This leg carries a 40 g walking toy on every second step. Datum: x 0 is the toy's centre plane, with this leg on the minus side; y runs rearward from the leg's centre line, z up from the sole; mm.

- Crank boss, 4.85 diameter, at z 39.2. It circles at 2 radius, between a disc at x -8.35 and an arm lever at x -11.0.
- A fixed guide boss, 2.1 diameter, 15.8 above the crank's centre, ends at x -11.4. It must keep the leg upright while letting it slide and lean.
- Slots in the body: x -8.3 to -11.0, 18.9 long at the belly and 11.6 at the shoulder. Outside them stay below z 20.
- The leg's top, at z 60.5, lifts a shelf in the head that starts at x -9.2.
- The weight acts near x 0, y 4. The toy must stand on this foot alone.
- The other leg, this one's mirror image, is half a turn out of step; its foot starts at x 8, and its two bars reach to x -4.3.
- 50,000 a year.

A flat blade 2.1 mm thick fits between disc and lever. Its hip hole is 5.1 mm. The fork above it is 2.3 mm wide and starts at z 49.2; the guide boss travels from z 53 to 57 in it, so it never reaches the bottom or the open end.

The foot runs from y -13 to 21.3, longer behind because the weight lies there. Two bars, 2.5 mm wide and 1.5 thick, reach 4.3 mm past the centre plane and so under the weight. The other foot's bars cross the same space, but as the feet pass one is lifted 4 mm, and the bars clear each other by over 1 mm even as the legs lean. The sole rises 0.6 degrees outward to lean the toy onto this foot.

On one foot the blade bends under 0.39 N x 9.65 mm = 3.8 N mm. Beside the 7.5 mm lower hole 4.7 x 2.1 mm is left, which gives 1.1 MPa. A drop onto the foot's edge is to be tested.

ABS is moulded with a sideways pull. The sole leans one way right across the parting, so a slide forms it. The thick shin is cored from the inner side.

The model, in build123d:

```python
"""Right leg."""

import functools
import math
from build123d import *

WALL = 1.2
DRAFT = 1.0
FINE_DRAFT = 0.6  # foot and bars
GAP = 0.2  # margin for picking edges and for the sole's cut to overrun
LEAD_IN = 0.3
EDGE_ROUND = 0.6
CRANK_Z = 41.2
THROW = 2.0
BLADE_X, BLADE_THICK = 8.6, 2.1
BLADE_EDGE = [(4.65, 17.0), (4.65, 24.6), (6.35, 27.9), (3.9, 60.5)]
FORK_WIDE, FORK_ROOT, FORK_ROUND, BLADE_ROUND = 2.3, 49.2, 0.6, 2.5
HIP_HOLE, HIP_Z = 5.1, CRANK_Z - THROW
LOWER_HOLE, LOWER_HOLE_Z = 7.5, 31.3
FOOT_INNER, FOOT_OUTER, FOOT_THICK = 8.0, 21.4, 3.6
FOOT_BEVEL, FOOT_EDGE, FOOT_ROUND = 3.1, 0.8, 0.6
TOE, HEEL, TOE_SLOPE, HEEL_SLOPE = -13.0, 21.3, 0.3, 0.9
HEEL_LAND = 1.8  # upright, for the gate
SOLE_LEAN = 0.6  # the sole rises outward from the bars' tips, so the robot leans onto the standing foot and doesn't rock sideways
BAR_WIDE, BAR_THICK, BAR_REACH, BAR_ROUND = 2.5, 1.6, 4.3, 0.4
BARS = (TOE + 0.2, HEEL - 0.6 - BAR_WIDE)  # their front edges; the bars keep it upright on one foot, with or without power
GUARD_X, GUARD_THICK = 12.2, 2.1  # the plate that stands out in front of the shin
GUARD = [(-6.9, 3.0), (-6.25, 4.8), (-6.6, 8.5), (-7.4, 11.5), (-7.5, 13.5), (-6.4, 16.0), (-4.5, 17.2), (0, 17.2), (0, 3.0)]
SHIN = [(-3.0, 3.0), (-6.3, 11.3), (-6.5, 15.3), (-4.5, 17.5), (7.8, 17.5), (5.9, 12.6), (7.0, 9.6), (9.2, 3.0)]
SHIN_ROOT, SHIN_WAIST, KNEE_X, SHIN_ROUND = 18.3, 16.8, 17.3, 0.4
KNEE_CREASE = [(-8, 13.6), (1.5, 12.5), (9, 13.8)]
SHIN_DOMES = [(3.0, 8.2, 4.6, 18.9), (3.0, 15.1, 3.8, 18.3)]  # y, z, diameter, x of the crown
SHIN_DOME_HIGH = 1.4
SHIN_POCKET = [(-1.8, 3.7), (-4.9, 11.6), (-5.0, 14.8), (-3.8, 16.1), (5.6, 16.1), (4.4, 12.6), (7.4, 3.7)]


def at_x(x):
    """Sketch plane with (y, z) as seen from the left; it extrudes toward +x."""
    return Plane.YZ.offset(x)


def at_y(y):
    """Sketch plane with (x, z) as seen from the front; it extrudes toward -y."""
    return Plane.XZ.offset(-y)


def post(plane, places, d, length, taper=FINE_DRAFT, mode=Mode.ADD):
    """Round bosses, pins or cored holes of diameter d on the plane."""
    with BuildSketch(plane) as sketch:
        with Locations(*places):
            Circle(d / 2)
    extrude(sketch.sketch, length, taper=taper, mode=mode)


def socket(plane, places, d, depth, taper=0, lead_in=LEAD_IN):
    """Holes with a lead-in."""
    post(plane, places, d, depth, taper, Mode.SUBTRACT)
    post(plane, places, d + lead_in, math.copysign(lead_in, depth), 30, Mode.SUBTRACT)


def prism(plane, corners, length, taper=0, mode=Mode.ADD, radius=0):
    """An outline on the plane, extruded."""
    with BuildSketch(plane) as sketch:
        Polygon(*corners, align=None)
        if radius:
            fillet(sketch.vertices(), radius)
    extrude(sketch.sketch, length, dir=plane.z_dir, taper=taper, mode=mode)


@functools.cache
def make_left_leg():
    foot = [(TOE, 0), (HEEL, 0), (HEEL, HEEL_LAND), (HEEL - HEEL_SLOPE, FOOT_THICK), (TOE + TOE_SLOPE, FOOT_THICK)]
    with BuildPart() as shin:
        prism(at_x(GUARD_X), SHIN, SHIN_ROOT - GUARD_X + 1, DRAFT, radius=SHIN_ROUND)
        waist = KNEE_CREASE[1][1]
        prism(at_y(10), [(0, 0), (SHIN_ROOT, 0), (SHIN_ROOT, FOOT_THICK), (SHIN_WAIST, waist), (SHIN_WAIST, 20), (0, 20)], 20, mode=Mode.INTERSECT)
    with BuildPart() as knee:
        prism(at_x(GUARD_X), SHIN, KNEE_X - GUARD_X, DRAFT, radius=SHIN_ROUND)
        prism(at_x(GUARD_X), KNEE_CREASE + [(9, 20), (-8, 20)], KNEE_X - GUARD_X, mode=Mode.INTERSECT)
    with BuildPart() as instep:
        prism(at_x(GUARD_X), foot, FOOT_INNER - GUARD_X, FINE_DRAFT)
        fillet([edge for edge in instep.edges() if FOOT_INNER + GAP < edge.center().X < GUARD_X - GAP and edge.center().Z > FOOT_THICK - GAP], FOOT_ROUND)
    with BuildPart() as leg:
        # foot, drafted both ways from the parting, with its bevel and its two bars
        prism(at_x(GUARD_X), foot, FOOT_OUTER - GUARD_X, FINE_DRAFT)
        prism(at_y(HEEL), [(FOOT_OUTER, FOOT_EDGE), (FOOT_OUTER, FOOT_THICK), (FOOT_OUTER - FOOT_BEVEL, FOOT_THICK)], HEEL - TOE, mode=Mode.SUBTRACT)
        fillet([edge for edge in leg.edges() if edge.center().X > GUARD_X + GAP and edge.center().Z > HEEL_LAND + GAP], FOOT_ROUND)
        add(instep.part)
        for y in BARS:
            prism(at_x(FOOT_INNER), [(y, -1), (y + BAR_WIDE, -1), (y + BAR_WIDE, BAR_THICK), (y, BAR_THICK)], -FOOT_INNER - BAR_REACH, FINE_DRAFT, radius=BAR_ROUND)
        rise = (FOOT_OUTER + BAR_REACH) * math.tan(math.radians(SOLE_LEAN))
        prism(at_y(HEEL + GAP), [(-BAR_REACH, 0), (-BAR_REACH, -2), (FOOT_OUTER, -2), (FOOT_OUTER, rise)], HEEL - TOE + 2 * GAP, mode=Mode.SUBTRACT)
        # shin: outer and inner block, the guard between them, two domes
        add([shin.part, knee.part])
        prism(at_x(GUARD_X), SHIN, BLADE_X - GUARD_X, DRAFT, radius=SHIN_ROUND)
        prism(at_x(GUARD_X), GUARD, GUARD_THICK, DRAFT)
        for y, z, d, crown in SHIN_DOMES:
            with BuildSketch(Plane((crown, y, z), (1, 0, 0), (0, 0, 1))):
                with BuildLine():
                    Polyline((-SHIN_DOME_HIGH, d / 2), (-2 * SHIN_DOME_HIGH, d / 2), (-2 * SHIN_DOME_HIGH, 0), (0, 0))
                    TangentArc((0, 0), (-SHIN_DOME_HIGH, d / 2), tangent=(0, 1))
                make_face()
            revolve(axis=Axis((0, y, z), (1, 0, 0)))
        prism(at_x(BLADE_X), SHIN_POCKET, SHIN_WAIST - WALL - BLADE_X, DRAFT, Mode.SUBTRACT, EDGE_ROUND)
        # blade with the fork and two holes
        with BuildSketch(at_x(BLADE_X)) as blade:
            Polygon(*BLADE_EDGE, *[(-y, z) for y, z in reversed(BLADE_EDGE)], align=None)
            with Locations((0, FORK_ROOT)):
                Rectangle(FORK_WIDE, 20, align=(Align.CENTER, Align.MIN), mode=Mode.SUBTRACT)
            fillet(blade.vertices().group_by(Axis.Y)[-1], FORK_ROUND)
            fillet(blade.vertices().filter_by_position(Axis.Y, BLADE_EDGE[1][1], BLADE_EDGE[2][1]), BLADE_ROUND)
            with Locations((0, LOWER_HOLE_Z)):
                Circle(LOWER_HOLE / 2, mode=Mode.SUBTRACT)
        extrude(amount=BLADE_THICK)
        socket(at_x(BLADE_X), [(0, HIP_Z)], HIP_HOLE, BLADE_THICK)
    return leg.part


with BuildPart() as leg:
    add(mirror(make_left_leg(), Plane.YZ, mode=Mode.PRIVATE))

result = leg.part
```
